A rubber shaft seal closes each end of a small linear bearing, and needs a stiff backing that also stops the ball retainer from sliding out. Heights are from the shoulder on which the backing rests.

- Shoulder: flat, inner edge 12.46 mm, broken by four reliefs that reach 13.28 mm across.
- It goes in through a 13.4 mm mouth. The rubber's rim must reach into a 13.8 mm groove just above the shoulder.
- An 8 mm shaft passes through. The rubber lip inside, 7.8 mm free, must be able to flex.
- The retainer's end face, from 8.8 to 12.5 mm across, pushes against it with a newton or two.
- Rubber is bonded to its outer face and edge. The seal's flat face is 1 mm above the shoulder.
- Grease, -10 to +70 °C.
- 1,000,000 a year, two to a bearing.

The load is only a newton or two, so thickness is a matter of staying flat and leaving height for rubber. I use 0.3 mm DC01 strip, which leaves 0.7 mm of the seal's 1 mm for the rubber. A compound die pierces and blanks it in one stroke, so bore and outside are concentric. Tumbling takes off the burr. Phosphating blackens the steel and gives the rubber's bonding agent a surface to hold to.

The outside is 13 mm. It passes the mouth with 0.2 mm a side, rests on 0.27 mm of shoulder between the reliefs, and leaves 0.4 mm to the groove's root for the rubber rim.

The bore is 9 mm. It clears the shaft by 0.5 mm, lets the lip flex, and still covers nearly all of the retainer's end face. It also centres the washer in the rubber mould. The web is 2 mm wide, over six times the thickness, so it blanks cleanly.

The part in OpenSCAD (millimetres):

```openscad
// Seal washer.

$fn = 96;

washer_d = 13;  // sits on the sleeve's shoulder and shuts the retainer in
washer_bore = 9;
washer_t = 0.3;

linear_extrude(washer_t)
    difference() {
        circle(d = washer_d);
        circle(d = washer_bore);
    }
```
